- What it does: carries a stapler's wooden top block and its driver blade, and swings them over the magazine.
- Measured from the pivot axis, arm level, in mm.
- Pivot: a 2 mm pin, with a 6 mm washer outside each wall.
- Magazine inside it: 10.8 wide. A cross bar 10.5 long also moves there.
- Block: flat face 6.0 up, reaching 54.5 ahead; 2 mm screws at 42 and 4 ahead.
- Blade: works 46 ahead. Its 0.4 thick foot lies under this part, held by the front screw, with a 1.7 locating hole 37.5 ahead.
- Return spring, 6 outside, passes up into the block 16.6 ahead.
- A hook from below, 3 wide with a toe 2.6 long pointing forward, rises 31 to 33 ahead as the arm swings. It must pass through and hold this part with 8 N.
- Load: 120 N pressed anywhere on the block between mid-length and blade.
- 200,000 a year, visible, indoors.

Pressed halfway along, the arm is a 46 mm beam with 120 N in the middle: 120 x 46/4 = 1,380 Nmm. A channel of 0.8 mm DC01 steel, with walls reaching 2.5 below the pivot, has a section modulus of about 28 mm³. The stress is about 50 MPa, so mild steel will do. A progressive die makes it; tumbling and nickel plating finish the visible walls.

It is 12.8 wide outside and 11.2 inside, which leaves 0.2 a side over the magazine.

The web carries everything else:
- two 2.2 screw holes;
- a 6.8 hole that lets the return spring through;
- a 4 x 4 window, which the hook's toe enters before it slides forward over the edge;
- a peg, 1.6 in diameter, pushed 0.4 out of the web. It enters the blade's hole without standing beyond the foot, and stops the blade from turning about its one screw.

The model, in FreeCAD:

```python
"""Driver arm. Astride the magazine; the cover's hook bears on its web and holds it against the return spring."""

import FreeCAD as App
import Part
from FreeCAD import Vector

SCREW_HOLE = 2.2
TOP_SCREWS = (-42, -4)
PIN_HOLE = 2.1
ARM_T, ARM_R, ARM_OUT, ARM_TOP, ARM_BOTTOM, ARM_FRONT, ARM_REAR = 0.8, 0.4, 6.4, 6, -2.5, -50.7, 2.4
WEB = ARM_TOP - ARM_T
ARM_WALL = [(ARM_FRONT, 3.9, 0.5), (-45.4, ARM_BOTTOM, 0.5), (ARM_REAR, ARM_BOTTOM, 2.4)]
PEG_X = -37.5
PEG_D = 1.6
PEG_H = 0.4
EYE_X, EYE_L, EYE_W = -30.9, 4, 4  # window for the cover's hook
WELL_X, WELL_D = -16.6, 6.8  # takes the return spring in arm and top block


def bar(half, top, r):
    """A bar as long as the arm, from its lower edges up to top, with rounded upper edges."""
    box = Part.makeBox(ARM_REAR - ARM_FRONT, 2 * half, top - ARM_BOTTOM, Vector(ARM_FRONT, -half, ARM_BOTTOM))
    upper = [e for e in box.Edges if e.BoundBox.ZMin > top - 0.01 and e.BoundBox.YLength < 0.01]
    return box.makeFillet(r, upper)


channel = bar(ARM_OUT, ARM_TOP, ARM_R + ARM_T).cut(bar(ARM_OUT - ARM_T, WEB, ARM_R))

outline = [(ARM_FRONT, ARM_TOP), *[c[:2] for c in ARM_WALL], (ARM_REAR, ARM_TOP), (ARM_FRONT, ARM_TOP)]
wall = Part.Face(Part.makePolygon([Vector(x, -ARM_OUT, z) for x, z in outline])).extrude(Vector(0, 2 * ARM_OUT, 0))
for x, z, r in ARM_WALL:
    corner = min(wall.Edges, key=lambda e: e.CenterOfMass.distanceToPoint(Vector(x, 0, z)))
    wall = wall.makeFillet(r, [corner])

eye = Part.makeBox(EYE_L, EYE_W, ARM_T, Vector(EYE_X - EYE_L / 2, -EYE_W / 2, WEB))
eye = eye.makeFillet(0.4, [e for e in eye.Edges if e.BoundBox.ZLength > 0.01])
peg = Part.makeCylinder(PEG_D / 2, PEG_H, Vector(PEG_X, 0, WEB - PEG_H))
peg_hole = Part.makeCylinder(PEG_D / 2, PEG_H, Vector(PEG_X, 0, ARM_TOP - PEG_H))
pin_hole = Part.makeCylinder(PIN_HOLE / 2, 2 * ARM_OUT, Vector(0, -ARM_OUT, 0), Vector(0, 1, 0))
screw_holes = [Part.makeCylinder(SCREW_HOLE / 2, ARM_T, Vector(x, 0, WEB)) for x in TOP_SCREWS]
well = Part.makeCylinder(WELL_D / 2, ARM_T, Vector(WELL_X, 0, WEB))

result = channel.common(wall).cut([eye, *screw_holes, well, peg_hole, pin_hole]).fuse(peg).removeSplitter()
Part.show(result)
```
